Each fork of a stacker is welded to the front of a 25 mm carriage plate, which is notched below to pass over a support leg. The plate needs reinforcing behind that notch, since the fork brings 6.9 kN, 600 mm ahead of it. With the forks down, heights are from the floor and widths from the truck's centreline: the notch runs from 127 to 253 and up to 81, and the plate's lower edge is at 22. The fork's two ribs, 12 thick, press on the plate just beside the notch. A vertical roller plate, 20 thick and centred at 226, carries the force away from 86 upward. A mast upright slides past 20 mm behind the carriage plate, and from 292 outward another stands only 5 mm behind it. An 8 mm cable tube passes at 111, 60 up. The yearly need is 200.

The fork's moment is 6.9 x 0.6 = 4.1 kN m. Its ribs push at the bottom, beside the notch, while the roller plate takes hold above it, so the carriage plate bends across the notch's corners.

A second plate there is the simplest cure. With 15 mm added to 25, and welded all round, the pair has up to (40 / 25)² = 2.6 times the bending strength. The upright leaves 20 mm, so 15 keeps 5 mm free.

It is laser-cut from S355, and the notch repeats the carriage plate's with 6 mm corner radii. The piece reaches from 90 to 282 mm, beyond both ribs, and up to 170, which gives the roller plate 84 mm of height to bear on. Its upper corners are rounded to 25 mm, so the weld runs round them without a stop. The tube's hole is 8.2 mm. The piece is flat, so turned over it serves the other fork.

The model, in build123d:

```python
"""Root doubler."""

import math
from functools import cache
from build123d import *

LEG_X = 190
FORK_T = 5
FORK_TOP = 86
FORK_DEEP = 64
RIB_T = 12
RIB_GAP = 126
DOUBLER_T, DOUBLER_X, DOUBLER_TOP = 15, (90, 282), 170  # behind each root, round the notch for the leg
LEAD_TUBE_D = 8
LEAD_TUBE_Z = 60


def sin(degrees):
    return math.sin(math.radians(degrees))


def tan(degrees):
    return math.tan(math.radians(degrees))


def holes(d, spots):
    """Holes right through, along z."""
    with Locations(*spots):
        Hole(d / 2, 3000)


def outline(*corners, mode=Mode.ADD):
    """Adds a polygon to the sketch; a corner's third number rounds it."""
    points, ends, edges = [Vector(c[0], c[1]) for c in corners], [], []
    for k, corner in enumerate(corners):
        here = points[k]
        back, on = (points[k - 1] - here).normalized(), (points[(k + 1) % len(points)] - here).normalized()
        r, half = corner[2] if len(corner) > 2 else 0, back.get_angle(on) / 2
        ends.append((here + back * (r / tan(half)), here + on * (r / tan(half))))
        if r:
            edges.append(Edge.make_three_point_arc(ends[k][0], here + (back + on).normalized() * (r / sin(half) - r), ends[k][1]))
    edges += [Edge.make_line(ends[k - 1][1], ends[k][0]) for k in range(len(ends)) if (ends[k - 1][1] - ends[k][0]).length > 1e-6]
    face = Face(Wire(edges))
    add(face if face.normal_at().Z > 0 else -face, mode=mode)


FORK_FOOT = FORK_TOP - FORK_DEEP
TIP_WAYS = [(s * (LEG_X - RIB_GAP / 2 - RIB_T - LEAD_TUBE_D / 2), LEAD_TUBE_Z) for s in (1, -1)]  # between a fork's rib and its side
LEG_NOTCH = [(LEG_X - RIB_GAP / 2, FORK_FOOT), *[(LEG_X + s * RIB_GAP / 2, FORK_TOP - FORK_T, 6) for s in (-1, 1)], (LEG_X + RIB_GAP / 2, FORK_FOOT)]


@cache
def make_root_doubler():
    """Welded all round to the carriage plate's back, it takes the ribs' thrust over the notch to the roller plate."""
    inner, outer = DOUBLER_X
    with BuildPart() as doubler:
        with BuildSketch():
            outline((inner, FORK_FOOT, 6), *LEG_NOTCH, (outer, FORK_FOOT, 6), (outer, DOUBLER_TOP, 25), (inner, DOUBLER_TOP, 25))
        extrude(amount=DOUBLER_T)
        holes(LEAD_TUBE_D + 0.2, TIP_WAYS[:1])
    return doubler.part


result = make_root_doubler()
```
